Between the shoulder and elbow of a 10 kg robot arm, a hollow link must carry 460 N m of bending and let the cables run inside. With the shoulder face as datum and angles seen with the axis pointing to the elbow, the shoulder port is 147.4 mm across with a 112 mm recess 3 mm deep, twelve M5 threads on 132 mm from 0° and a 5 mm dowel at 285°; the elbow port, 544 mm away, is 114 mm across with a 69 mm recess 3 mm deep, twelve M5 threads on 84 mm from 0° and a 5 mm dowel at 255°. A soft collar 35 mm long covers the shoulder's screws; it grips a 142 mm flange and closes on a 117 mm neck. Hose clamps with three M4 screws 20 mm apart sit at 180°, centred 117 and 395 mm along, a type label goes on the 90° flank, and 1,500 links a year work in splashing coolant.

The link is one A356 casting, made in a gravity die on a core, with both ends machined and the outside painted. Its wall is 5 mm, but 3.5 mm at the step where the shoulder's neck ends, 35 mm along. At the 108 mm waist, allowing for the label's 0.8 mm field, the section modulus is about 38 cm³, so the full 460 N m gives only 12 MPa. At the neck's step it is about 34 cm³, which gives 13 MPa.

The two ends are bolted differently. At the shoulder, a 142 mm outer flange leaves the screw heads open beside a 117 mm neck. The elbow's port is too small for that, so its screws sit on an inner flange and are driven down the bore. Their heads reach 92.5 mm across, and the bore stays above 98 mm at the waist. The driver must reach 534 mm.

Both flanges are 10 mm thick, so M5 × 20 screws enter the ports by 10 mm. Pads about 1.7 mm high give the clamps nearly flat seats, and their threads run through the wall. An open thread would let coolant in to the cables, so every clamp screw needs sealant, and it may enter by 6 mm at most, lest it touch them. Where no clamp sits, M4 × 5 set screws with sealant shut the threads. Both bolted faces need liquid gasket.

The part in build123d (millimetres):

```python
"""Upper arm."""

from collections import namedtuple
from dataclasses import dataclass
from math import cos, radians, sin
from build123d import *

UPPER_ARM = 700
LEAD = 0.5  # lead-in chamfer
COVE = 2  # inside corners of castings
LINK_PLAY = 0.08
PILOT_HEIGHT = 2.5
SPONGE_FITTED = 1
BOARD_T = 1.6
HEAT_T = 3.04
HEAT_GAP = 2.96
POST_HEIGHT = 8
PLATE_POST_HEIGHT = 7
READER_HEIGHT = 5.5
Metric = namedtuple("Metric", "pitch clear head sink key")
METRIC = {2: Metric(0.4, 2.4, 3.8, 4.2, 1.5), 2.5: Metric(0.45, 2.9, 4.5, 4.8, 2), 3: Metric(0.5, 3.4, 5.5, 6, 2.5),
          4: Metric(0.7, 4.5, 7, 7.5, 3), 5: Metric(0.8, 5.5, 8.5, 9, 4), 6: Metric(1, 6.6, 10, 11, 5)}
Board = namedtuple("Board", "name d hole post_r notch_r power_r signal_r bore_r tie_r bridges")
ARM_BOARD = Board("Arm", 112, 20, 30, 50, 33, 42, 31.5, 11, (((-10.5, 19), 90), ((-29.5, 1), 180), ((-16, -14), 270)))
ELBOW_BOARD = Board("Elbow", 92, 20, 30, 39, 27, 34, 31.5, 11, ARM_BOARD.bridges)


@dataclass(eq=False)
class Size:
    """One size of joint."""
    name: str
    d: float  # housing: barrel
    end: float  # from the seam to the cap's seat
    wall: float
    port_d: float
    port_x: float  # from the axis to the port's face
    port_z: float  # from the seam to the port's axis
    port_t: float
    blend: tuple  # radius in the crotch, and on the flanks
    mouth: float  # bore round the reducer
    deck_t: float  # the inner flange that carries the cartridge
    deck_bore: float
    ring_bore: float  # cap ring
    ring_h: float
    cap_circle: float
    cap_m: float
    cap_bore: float
    cap_land: float
    gear: int  # reducer: catalogue size
    ratio: int
    gear_d: float
    gear_h: float
    race_h: float
    cup_d: float
    cam_h: float
    recess_d: float
    spline_d: float
    spline_circle: float
    m: float  # structural screws
    count: int
    circle: float
    lengths: tuple  # output, spline, can and housing screws
    flange_t: float
    pilot: float
    can_d: float
    can_circle: float
    can_pilot: float  # how far the can enters the deck
    stator: tuple  # outside, bore, stack, end winding
    bearing: tuple  # name, bore, outside, width
    seal: tuple  # outside, width
    inner_seal: tuple  # bore, outside, width
    nose_lead: float  # off the diameter at the shaft's tip, to ISO 6194-1
    shaft_bore: float
    bush_d: float
    tube: tuple  # stock diameter, wall, turned ends
    brake: tuple  # outside, height, screw circle, screw, its length
    lead_hole: tuple  # diameter, radius
    board: Board
    torque: tuple  # motor, brake, joint rated, joint peak, N m
    amps: float  # rms in a phase, at the motor's torque
    brake_amps: float  # while it lifts
    speed: float
    grams: dict

    def __post_init__(self):
        self.r, self.journal = self.d / 2, self.bearing[1]
        self.room = self.r - self.wall
        self.z_shield = self.flange_t + self.gear_h
        self.z_cam = self.z_shield - 1 - self.cam_h
        self.z_front = self.z_shield + self.seal[1] + 1
        self.z_can = self.z_front + self.bearing[3]
        self.z_stack = self.z_can + 0.5 + self.stator[3]
        self.z_winding = self.z_stack + self.stator[2] + self.stator[3]
        self.z_rear = self.z_winding + self.m / 2
        self.z_brake = self.z_rear + self.bearing[3] + 3
        self.z_deck = self.z_brake - self.can_pilot
        self.z_hub = self.z_brake + 1.5 * self.m
        self.z_inner_seal = self.flange_t + 7
        self.z_reader = self.z_brake + self.brake[1]
        self.z_board = self.z_reader + READER_HEIGHT + POST_HEIGHT
        self.z_plate = self.z_board + BOARD_T + PLATE_POST_HEIGHT
        self.z_heat = self.z_board - HEAT_GAP - HEAT_T
        self.z_shaft_end, self.z_tube_end = self.z_reader - 1.5, self.z_reader + 3
        self.mouth_depth = self.flange_t + self.race_h + self.m + 2
        self.drive_d, self.flats = self.journal - 1, self.journal - 2.6
        self.can_lip = self.can_d - 3
        self.rotor_seat, self.encoder_seat = self.journal + 3, self.journal - 3
        self.tap_depth = 2 * self.m + 2.5  # takes the longest screw and the tap's lead
        self.cap_rebate, self.rebate_depth = self.cap_bore + 2 * self.cap_land, 2 + SPONGE_FITTED
        self.dowel_angle = 180 / self.count
        self.deck_root, self.deck_cove = 2 * self.m, self.m  # radii where the deck's rim and its faces meet the port's wall
        self.tie_spot = (self.cap_bore / 2 - 3.5, 2 + self.m / 2)


LARGE = Size("Large", d=148, end=179, wall=5, port_d=147.4, port_x=88, port_z=100, port_t=16, blend=(5, 60), mouth=143, deck_t=11, deck_bore=96,
             ring_bore=124, ring_h=4.5, cap_circle=137, cap_m=3, cap_bore=127, cap_land=2,
             gear=32, ratio=120, gear_d=142, gear_h=42, race_h=29, cup_d=82, cam_h=13, recess_d=116, spline_d=110, spline_circle=100,
             m=5, count=12, circle=132, lengths=(45, 20, 60, 80), flange_t=6, pilot=112, can_d=122, can_circle=111, can_pilot=7.5,
             stator=(100, 61, 38, 7), bearing=("6906", 30, 47, 9), seal=(40, 7), inner_seal=(25, 35, 6), nose_lead=2.5, shaft_bore=21.5, bush_d=23, tube=(20.637, 1.65, 20),
             brake=(86, 21, 76, 4, 20), lead_hole=(12.7, 46), board=ARM_BOARD, torque=(3.6, 4, 324, 459), amps=20, brake_amps=0.25, speed=120,
             grams=dict(flexspline=1480, spline=1180, cam=400, stator=1500, rotor=520, brake=630, disc=60, reader=22, motor_ring=22, output_ring=8, bush=8))
ELBOW = Size("Elbow", d=117, end=145, wall=4.5, port_d=114, port_x=68, port_z=83, port_t=12, blend=(4, 50), mouth=112, deck_t=8, deck_bore=72,
             ring_bore=93, ring_h=4, cap_circle=105, cap_m=3, cap_bore=95, cap_land=2,
             gear=25, ratio=100, gear_d=110, gear_h=34, race_h=22, cup_d=64, cam_h=10, recess_d=88, spline_d=85, spline_circle=77,
             m=4, count=12, circle=102, lengths=(35, 16, 45, 60), flange_t=5, pilot=86, can_d=94, can_circle=85, can_pilot=5.5,
             stator=(76, 45, 26, 6), bearing=("6805", 25, 37, 7), seal=(35, 6), inner_seal=(20, 28, 5), nose_lead=2, shaft_bore=16.5, bush_d=17, tube=(15.875, 1.65, 15),
             brake=(68, 15, 60, 3, 16), lead_hole=(12.7, 36), board=ELBOW_BOARD, torque=(1.85, 2, 138, 204), amps=13, brake_amps=0.2, speed=180,
             grams=dict(flexspline=680, spline=540, cam=180, stator=640, rotor=175, brake=275, disc=32, reader=22, motor_ring=15, output_ring=6, bush=4))
ARM_LENGTH = UPPER_ARM - LARGE.port_x - ELBOW.port_x
ARM_FLANGE_D, ARM_FLANGE_T, ARM_NECK, ARM_WALL = 142, 10, 117, 5
ARM_ROWS = [(120, 35.2), (109, 380), (112, 524)]
ARM_CIRCLE = 84
ARM_PILOT = 69
ARM_BORE = 64
ARM_M = 5
SHOULDER_SEAT, ELBOW_SEAT = 122, 96  # where the machined seats of the screws' heads end
PAD_PLACES, PAD_LENGTH, PAD_WIDTH, PAD_RISE = [(117, 59), (395, 54.5)], 76, 22, 1.5
PAD_SPOTS = [(-20, 0), (0, 0), (20, 0)]  # threads through the wall, shut by sunk set screws with sealant
PAD_ANGLE, ARM_CLOCK = 180, 90  # the arm is fitted with its pads toward the forearm
LABEL_FROM, LABEL_TO, LABEL_WIDTH, LABEL_DEPTH = 322, 520, 66, 0.8  # on the flank at 90°
COLLAR_LENGTH = 35


def polar(r, angle):
    return r * cos(radians(angle)), r * sin(radians(angle))


def circle_of(d, count, start=0):
    return [polar(d / 2, start + 360 * k / count) for k in range(count)]


def half_section(outside, inside=None, rounded=(), radius=COVE):
    """The sketch that is revolved: (diameter, z) up the outside and up the inside, or the axis if it is solid."""
    inside = inside or [(0, outside[0][1]), (0, outside[-1][1])]
    with BuildSketch(Plane.XZ) as section:
        with BuildLine():
            Polyline([(d / 2, z) for d, z in outside + inside[::-1]], close=True)
        make_face()
        for d, z in rounded:
            fillet(section.vertices().sort_by_distance((d / 2, z))[0], radius)
    return section.sketch


def top(z):
    return Plane.XY.offset(z)


def under(z):
    return Plane((0, 0, z), (1, 0, 0), (0, 0, -1))


def side(angle, r, z):
    return Plane((*polar(r, angle), z), (0, 0, 1), (*polar(1, angle), 0))


def flipped(spots):
    return [(x, -y) for x, y in spots]


Holes = namedtuple("Holes", "name kind face spots d depth through pitch", defaults=(False, None))


def pitch_of(h):
    return h.pitch or METRIC[h.d].pitch


def pilot_of(h):
    """Diameter and depth of the drilled hole under a tap or reamer."""
    if h.kind == "tap":
        return round(h.d - pitch_of(h), 2 if h.d < 3 else 1), h.depth + (0 if h.through else 2 * pitch_of(h))
    return round(h.d - 0.2, 1), h.depth + (0 if h.through else 0.6)


def cut_holes(table):
    """Cuts a table of holes out of the part in hand."""
    for h in table:
        steps = [(h.d, h.depth)] + ([pilot_of(h)] if h.kind in ("tap", "ream") and not h.through else [])
        for d, depth in steps:
            with BuildSketch(h.face) as mouths:
                with Locations(*h.spots):
                    Circle(d / 2)
            extrude(mouths.sketch, amount=-depth, mode=Mode.SUBTRACT)


def dowel_hole(face, spots, d, depth, through=False):
    return Holes("dowel hole", "ream", face, spots, d + 0.03, depth, through)


def output_spots(s):
    return circle_of(s.circle, s.count)


def arm_section(inset, start, finish):
    """Half section along the arm's waisted outline, `inset` under the skin; start and finish are (diameter, z) at its ends."""
    curve = [(d / 2 - inset, z) for d, z in ARM_ROWS]
    with BuildSketch(Plane.YZ) as section:
        with BuildLine():
            taper = Line(curve[:2])
            TangentArc(curve[1:], tangent=taper % 1)
            Polyline(curve[-1], *[(d / 2, z) for d, z in finish], (0, finish[-1][1]), (0, start[0][1]), *[(d / 2, z) for d, z in start], curve[0])
        make_face()
    return section.sketch


def arm_room(stock=0, prints=10):
    bore, floor, neck = ARM_ROWS[0][0] - 2 * ARM_WALL, ARM_LENGTH - ARM_FLANGE_T, ARM_ROWS[-1][0] - 2 * ARM_WALL
    with BuildPart() as core:
        revolve(arm_section(ARM_WALL, [(bore - 4, -prints), (bore - 4, COLLAR_LENGTH - 1)],
                            [(neck, floor - 3), (ELBOW_SEAT, floor), (ELBOW_SEAT - 3, floor - stock), (ARM_BORE, floor - stock), (ARM_BORE, ARM_LENGTH + prints)]), Axis.Z)
    return core.part


def arm_pad(z, r):
    """A pad for a dress-pack clamp; its top falls away from the die's parting by one degree."""
    with BuildPart() as pad:
        for rise, grow in ((-4, 14), (PAD_RISE, 0)):
            with BuildSketch(side(PAD_ANGLE, r + rise, z)):
                RectangleRounded(PAD_LENGTH + 2 * grow, PAD_WIDTH + grow, 3 + grow / 4)
        loft()
        for angle in (-1, 1):
            split(bisect_by=side(PAD_ANGLE + angle, r + PAD_RISE - 0.1, z), keep=Keep.BOTTOM)
    return pad.part


def arm_blank(stock=0):
    over = stock + PILOT_HEIGHT if stock else 0
    start = [(ARM_FLANGE_D, -over), (ARM_FLANGE_D, ARM_FLANGE_T + stock), (SHOULDER_SEAT, ARM_FLANGE_T + stock), (SHOULDER_SEAT, ARM_FLANGE_T + 2),
             (ARM_NECK, ARM_FLANGE_T + 6), (ARM_NECK, COLLAR_LENGTH)]
    finish = [(ELBOW.port_d, ARM_LENGTH - 2), (ELBOW.port_d, ARM_LENGTH + over)]
    pads = [arm_pad(z, r) for z, r in PAD_PLACES]
    with BuildPart() as field:  # the shallow field for the type label
        for y, grow in ((30, 0), (70, 8)):
            with BuildSketch(side(90, y, (LABEL_FROM + LABEL_TO) / 2)):
                RectangleRounded(LABEL_TO - LABEL_FROM - 8 + grow, LABEL_WIDTH + grow, 6 + grow / 2)
        loft()
        revolve(arm_section(LABEL_DEPTH, start, finish), Axis.Z, mode=Mode.SUBTRACT)
    with BuildPart() as blank:
        revolve(arm_section(0, start, finish), Axis.Z)
        add(field.part, mode=Mode.SUBTRACT)
        add(pads)
    return blank.part


def pad_faces():
    return [side(PAD_ANGLE, r + PAD_RISE, z) for z, r in PAD_PLACES]


def arm_pilots():
    """Each end's face, and the pilot on it."""
    return [(under(0), LARGE.pilot - LINK_PLAY), (top(ARM_LENGTH), ARM_PILOT - LINK_PLAY)]


def arm_holes():
    foot, head, clear = under(0), top(ARM_LENGTH), METRIC[ARM_M].clear
    return [Holes("shoulder screws", "drill", foot, output_spots(LARGE), clear, ARM_FLANGE_T, True),
            dowel_hole(foot, flipped([polar(LARGE.circle / 2, LARGE.dowel_angle - ARM_CLOCK)]), ARM_M, ARM_FLANGE_T, True),
            Holes("elbow screws", "drill", head, circle_of(ARM_CIRCLE, ELBOW.count), clear, ARM_FLANGE_T, True),
            dowel_hole(head, flipped([polar(ARM_CIRCLE / 2, ELBOW.dowel_angle + ARM_CLOCK)]), ARM_M, ARM_FLANGE_T, True)]


def pad_holes():
    return [Holes("clamp threads", "tap", face, PAD_SPOTS, 4, 8, True) for face in pad_faces()]


blank, room = arm_blank(), arm_room()
with BuildPart() as arm:
    add(blank)
    for face, d in arm_pilots():
        revolve(face.location * half_section([(d, 0), (d, PILOT_HEIGHT - LEAD), (d - 2 * LEAD, PILOT_HEIGHT)]), Axis.Z)
    add(room, mode=Mode.SUBTRACT)
    cut_holes(arm_holes() + pad_holes())

result = arm.part
```
